Hold down a robot's battery, 15 kg, so that it neither lifts nor shifts sideways. The part comes off at every battery change.

Heights are from the tops of two frame towers, one on each side:
- One M6 thread in each tower, 286 mm apart across the robot.
- Pack: 244 mm wide between the towers, top at 68.7 mm. The line through the threads crosses it 9 mm behind its middle.
- Folding handles lie in the lid and begin 34 mm ahead of and behind the pack's middle. They must open with the part in place. On the pack's sides, sockets leave free the band from 30 mm behind to 24 mm ahead of the middle.
- Foam pads, 6 mm thick, are to be squeezed to 4 mm on top and at both sides.
- A turntable skirt passes at 87 mm.

A bridge of sheet steel goes over the pack and lands on both towers. It is DC01, 2.66 mm thick, laser-cut, bent four times and zinc plated. Two screws free it.

The width follows from the lid. At 30 mm the strap covers the pack from 24 mm behind its middle to 6 mm ahead. That leaves 10 mm to the rear handle, and the legs pass between the sockets. A strap of 60 mm would lie over the rear handle.

Inside, it is 252 mm wide and stands 72.7 mm above the towers: the pack and 4 mm of squeezed foam on each face. The foam takes up the pack's tolerances and keeps it from rattling. The upper side comes to 75 mm, so the turntable's skirt clears it by almost 12 mm.

The feet turn outward and have 6.6 mm holes, where a key reaches the M6 screws from above.

The part in CadQuery (millimetres):

```python
"""Battery strap. Its z is the height above the floor, with the tops of the towers at 115; y = 0 is the line through their threads."""

import cadquery as cq

TOWER_Z = 115
SHEET = 2.66
BATTERY = (244, 206, 142)
BATTERY_SEAT = 35
BATTERY_FEET = 4
STRAP_W = 30
STRAP_SCREW_X = 143
BATTERY_GAP = 4
CLEAR = {3: 3.4, 4: 4.5, 5: 5.5, 6: 6.6, 8: 9, 10: 11, 12: 12.5}
SIDES = (-1, 1)


def both(*points):
    """The points and their twins on the other side of the robot."""
    return [(s * p[0], *p[1:]) for p in points for s in SIDES]


BATTERY_Z = BATTERY_SEAT + SHEET
BATTERY_TOP = BATTERY_Z + BATTERY_FEET + BATTERY[2]
STRAP_LEG = (BATTERY[0] + 2 * BATTERY_GAP + SHEET) / 2

inside = STRAP_LEG - SHEET / 2
outside = STRAP_LEG + SHEET / 2
end = STRAP_SCREW_X + 10
underside = BATTERY_TOP + BATTERY_GAP

half = [
    (inside, underside),
    (inside, TOWER_Z),
    (end, TOWER_Z),
    (end, TOWER_Z + SHEET),
    (outside, TOWER_Z + SHEET),
    (outside, underside + SHEET),
]
strap = (
    cq.Workplane("XZ")
    .polyline(half + [(-x, z) for x, z in reversed(half)])
    .close()
    .extrude(STRAP_W / 2, both=True)
)

# Bends, with an inside radius of one thickness
for x, z, radius in both(
    (inside, underside, SHEET),
    (outside, underside + SHEET, 2 * SHEET),
    (outside, TOWER_Z + SHEET, SHEET),
    (inside, TOWER_Z, 2 * SHEET),
):
    strap = strap.edges("|Y").edges(cq.selectors.NearestToPointSelector((x, 0, z))).fillet(radius)

# Screw holes
strap = (
    strap.copyWorkplane(cq.Workplane("XY", origin=(0, 0, TOWER_Z + SHEET)))
    .pushPoints(both((STRAP_SCREW_X, 0)))
    .hole(CLEAR[6])
)

result = strap
```
